- Carries the twist drive past the cable's way in a robot's wrist, from a bevel wheel to the tool flange's spur wheel.
- Positions along the shaft, from the bend axis: bevel wheel with its back at 16 mm; ball bearings 8 x 19 x 6 mm at 22 to 28 and 50 to 56 mm; spur wheel teeth at 58 to 67 mm.
- The bevel wheel has a 6 mm bore with a flat 2.53 mm from centre, and ends in a round stretch of 0.5 mm.
- Spur wheel: module 0.8, 88 teeth, 42.4 mm from the shaft's axis.
- The shaft enters from the spur end through the 19 mm bearing bore.
- Peak torque is 16 N m at the flange and 3.3 N m here. Up to 515 rpm, in grease.
- 3,000 a year.

Centre distance and module call for 18 teeth. Their root circle is 12.4 mm. A separate pinion on an 8 mm shaft would have only 2.2 mm of wall there, with little room for a key, so pinion and shaft are one piece.

The teeth are 10.5 mm wide and overlap the wheel at both ends. A 10.5 mm collar beside them stops the front bearing at 56 mm.

The far end is 6.02 mm, a 0.02 mm press in the bevel wheel, with a flat at 2.5 mm as back-up. Counted as only a 5.5 mm round, it sees 16 x 3,300/(π x 5.5³) = 101 MPa of shear from the torque. The bevel wheel overhangs the bearing, so its teeth bend this end too: 3,300/11.8 = 280 N at their mean radius, 9.2 mm ahead of the wheel's back, makes 2.6 N m there, or 32 x 2,600/(π x 5.5³) = 159 MPa. Together that is √(159² + 3 x 101²) = 236 MPa, under the core's yield of some 600 MPa. But the bending reverses with each turn, so fatigue decides. It is worst at the wheel's back, where the flat has ended and the shaft is a 6.02 mm round: 121 MPa of bending and 77 MPa of shear. The edge of a press fit raises these some 2.5 and 1.6 times, to √((2.5 x 121)² + 3 x (1.6 x 77)²) = 370 MPa together, against some 450 MPa that the core bears in reversed bending. That holds even with every turn at peak torque, but with only a fifth to spare.

It is turned from 16MnCr5, flatted and hobbed. The teeth get a thin case, 0.15 mm deep, over a tough core. The seats are ground last, true to the pitch line, because run-out here would eat up the mesh's small play.

The part in FreeCAD (millimetres):

```python
"""Twist shaft. z runs from its bevel wheel end, which lies 6 mm from the bend axis, toward the spur teeth."""

import math
import FreeCAD as App
import Part
from FreeCAD import Vector

SMALL_GRIP = 0.004
UP = Vector(0, 0, 1)
TWIST_MESH = {"module": 0.8, "pinion": 18, "wheel": 88}
TWIST_BACKLASH = 0.01
PULLEY_BORE = 6
PULLEY_FLAT = 2.5
BEVEL_GRIP = 0.02  # the bevel wheel's press fit carries 10 N m, three times its peak torque; the flat backs it up
PINION_BEARING = (8, 19, 6)


def stepped(steps):
    """Corners (radius, z) of an outside, each free edge chamfered."""
    corners, z = [], 0
    for k, (d, length) in enumerate(steps):
        drops = [(d - steps[j][0]) / 2 if 0 <= j < len(steps) else 1 for j in (k - 1, k + 1)]
        low, high = [0.3 if drop > 0.8 else max(drop, 0) for drop in drops]
        corners += [(d / 2 - low, z), (d / 2, z + low), (d / 2, z + length - high), (d / 2 - high, z + length)]
        z += length
    return [p for p, before in zip(corners, [(0, -1), *corners]) if math.dist(p, before) > 1e-6]


def turn(steps):
    outside = stepped(steps)
    corners = [(0, 0), *outside, (0, outside[-1][1]), (0, 0)]
    profile = Part.Face(Part.makePolygon([Vector(r, 0, z) for r, z in corners]))
    return profile.revolve(Vector(0, 0, 0), UP, 360)


def tooth_gaps(module, teeth, span, backlash):
    """What the hob takes from a blank: 20 degree involute, one tooth on +x."""
    pitch, pressure = module * teeth / 2, math.radians(20)
    base, root, tip = pitch * math.cos(pressure), pitch - 1.25 * module, pitch + 1.1 * module
    foot = max(base, root)
    z, height = span[0], span[1] - span[0]

    def flank(k, r, hand):
        roll = math.acos(base / max(r, base))
        half = (math.pi * module / 2 - backlash) / (2 * pitch) + math.tan(pressure) - pressure - math.tan(roll) + roll
        angle = 2 * math.pi * k / teeth + hand * half
        return Vector(r * math.cos(angle), r * math.sin(angle), z)

    edges = []
    for k in range(teeth):
        for hand in (-1, 1):
            for end in (foot, tip):
                edges.append(Part.Arc(*(flank(k, r, hand) for r in (end, (end + pitch) / 2, pitch))).toShape())
            if foot > root:
                edges.append(Part.makeLine(flank(k, root, hand), flank(k, foot, hand)))
        edges.append(Part.makeLine(flank(k, tip, -1), flank(k, tip, 1)))
        edges.append(Part.makeLine(flank(k, root, 1), flank(k + 1, root, -1)))
    gear = Part.Face(Part.Wire(Part.sortEdges(edges)[0])).extrude(UP * height)
    return Part.makeCylinder(tip + 1, height, Vector(0, 0, z)).cut(gear)


TWIST_SHAFT = [
    (PULLEY_BORE + BEVEL_GRIP, 10.5),
    (PINION_BEARING[0] + SMALL_GRIP, 39.5),
    (10.5, 1.5),
    (TWIST_MESH["module"] * (TWIST_MESH["pinion"] + 2), 10.5),
]
TWIST_SHAFT_TEETH = (51.5, 62)

shaft = turn(TWIST_SHAFT)
driving_flat = Part.makeBox(0.5 + 1, 18, 12, Vector(PULLEY_FLAT, -9, 4 - 12 / 2))
shaft = shaft.cut(driving_flat)
shaft = shaft.cut(tooth_gaps(TWIST_MESH["module"], TWIST_MESH["pinion"], TWIST_SHAFT_TEETH, TWIST_BACKLASH))

result = shaft.removeSplitter()
Part.show(result)
```
